- Covers the hard aluminium corners of a robot cart that works among people and is lifted into a van.
- Sits on a square frame corner. Two vertical faces meet at a 30 mm post with 2 mm rounded edges, and rails lie flush with both faces.
- At the four top corners a 1.9 mm sheet lies on the frame. Its edges are 2 mm in from the faces, and its corner is cut at 45°, on a line that meets the faces 26 mm from the frame's corner.
- The two lower rear corners have no sheet. The same guard should fit there, upside down.
- Takes knocks and scrapes, no steady load.
- Sun, damp and dust.
- 60 a year; no mould.

Sixty a year without a mould points to printing, and sunlight to ASA. It is glued on, so the frame needs no holes.

Two walls 7 mm thick reach 48 mm along each face and 17 mm down. They give the adhesive area on post and rails. A 7 mm cap closes the corner. Its inner edge runs at 45° between points 22 mm along the faces, which leaves 2.8 mm to the sheet's cut corner.

The guard is symmetrical about its diagonal, so one shape fits every corner, top or bottom.

Upright outer edges are rounded to 4 mm and the cap's outer edges are chamfered 2 mm. The walls' free rims stand 7 mm proud of the frame, and the inner edges of the top face 5 mm above the sheet. Left square, they would catch a hand, so they have a 1 mm chamfer. So do the upright inner edges at the walls' ends, which rise free above the rails. There it runs the full height, and leaves 47 mm of each wall's length to glue. It is printed standing on its cap. The walls then rise straight from it and need no support.

CAD program (OpenSCAD, mm):

```openscad
// Corner guard. Its origin is the frame's corner: two walls, and a cap over the end of the post.

$fn = 96;

GUARD = 55;
GUARD_WALL = 7;
GUARD_H = 24;
GUARD_CAP = 22;
GUARD_R = 4;
GUARD_EDGE = 2;
GUARD_RIM = 1;

leg = GUARD - GUARD_WALL;
bottom = GUARD_WALL - GUARD_H;
eps = 0.01;

// The outer square with rounded corners, drawn in by inset
module outline(inset = 0) {
    offset(r = GUARD_R - inset)
        translate([GUARD_R - GUARD_WALL, GUARD_R - GUARD_WALL])
            square(GUARD - 2 * GUARD_R);
}

// The outer block, with its top and bottom edges chamfered
module block() {
    hull() {
        translate([0, 0, bottom])
            linear_extrude(eps) outline(GUARD_RIM);
        translate([0, 0, bottom + GUARD_RIM])
            linear_extrude(GUARD_H - GUARD_RIM - GUARD_EDGE) outline();
        translate([0, 0, GUARD_WALL - eps])
            linear_extrude(eps) outline(GUARD_EDGE);
    }
}

// The open area between the walls, beyond the cap
module opening() {
    polygon([[GUARD_CAP, 0], [GUARD, 0], [GUARD, GUARD], [0, GUARD], [0, GUARD_CAP]]);
}

// Chamfers the inner edges at the end of the wall along x
module end_chamfer() {
    translate([leg, 0, bottom - eps])
        rotate([0, 0, 45])
            translate([-GUARD_RIM / sqrt(2), -2, 0])
                cube([2, 4, GUARD_H + 2 * eps]);
    translate([leg - GUARD_EDGE / 2, 0, GUARD_WALL - GUARD_EDGE / 2])
        rotate([0, 45, 0])
            rotate([-45, 0, 0])
                translate([-4, -2, -GUARD_RIM / sqrt(2)])
                    cube([8, 4, 2]);
}

difference() {
    block();

    translate([0, 0, bottom - eps])
        linear_extrude(GUARD_H + 2 * eps) opening();

    // A hand also meets the walls' rims, the inner edges of the top face, and those at the walls' ends
    hull() {
        translate([0, 0, GUARD_WALL - GUARD_RIM])
            linear_extrude(eps) opening();
        translate([0, 0, GUARD_WALL])
            linear_extrude(eps) offset(delta = GUARD_RIM) opening();
    }
    end_chamfer();
    mirror([1, -1, 0]) end_chamfer();

    // The post
    translate([0, 0, -GUARD_H])
        cube([GUARD, GUARD, GUARD_H]);
}
```
